Where each arm leaves the hub of a cargo drone, the plastic side cover has a notch that is open at the top. Rain and rotor wash must be kept out there.

Measured from the arm's axis:

- The arm is a 55 mm round tube.
- The notch is 57 mm wide, round below the arm, and runs up to the cover's edge, 33 mm above the axis.
- The cover leans outward by 3 degrees.
- The hub's lid closes the top. Its rim hangs outside the cover, down to 28 mm above the axis.
- Inside the cover, 6 mm is free before the arm's clamp at the height of the axis, and 4.1 mm at the bottom, because of the lean. The free height is from 37 mm below the axis to 37 mm above it.
- The part is put on the tube before the arm goes into the hub, and must stay in place without tools.
- It carries only wind and water, and must not load the cover.

300 a year are needed.

The gap round the tube is only 1 mm, but the notch is open above, so a ring in the gap would not close it. I use a flat patch of closed-cell foam that lies against the inside of the cover, with the tube passing through it.

The patch is 76 mm wide and overlaps the notch by 9.5 mm on each side. It reaches from 35 mm below the axis, 6.5 mm past the notch's round end, up to the cover's edge at 33 mm.

The hole is 53 mm for the 55 mm tube. The foam grips the tube by stretching, which seals it and keeps it in place with no glue. At 3 mm thick it fits the space, even at the bottom where that is only 4.1 mm, and bends to the cover's 3 degree lean. The shape is a plain cut from sheet.

The model, in build123d:

```python
"""Arm seal. Lies against the inside of the side shell; x across the arm, y up."""

from build123d import *

ARM_D = 55
SHELL_TOP = 33
SEAL_W, SEAL_LOW, SEAL_T, SEAL_GRIP = 76, -35, 3, 2  # closes the shell's notch round an arm

with BuildPart() as seal:
    with BuildSketch():
        with Locations((0, SEAL_LOW)):
            RectangleRounded(SEAL_W, SHELL_TOP - SEAL_LOW, 3, align=(Align.CENTER, Align.MIN))
        Circle((ARM_D - SEAL_GRIP) / 2, mode=Mode.SUBTRACT)
    extrude(amount=SEAL_T)

result = seal.part
```
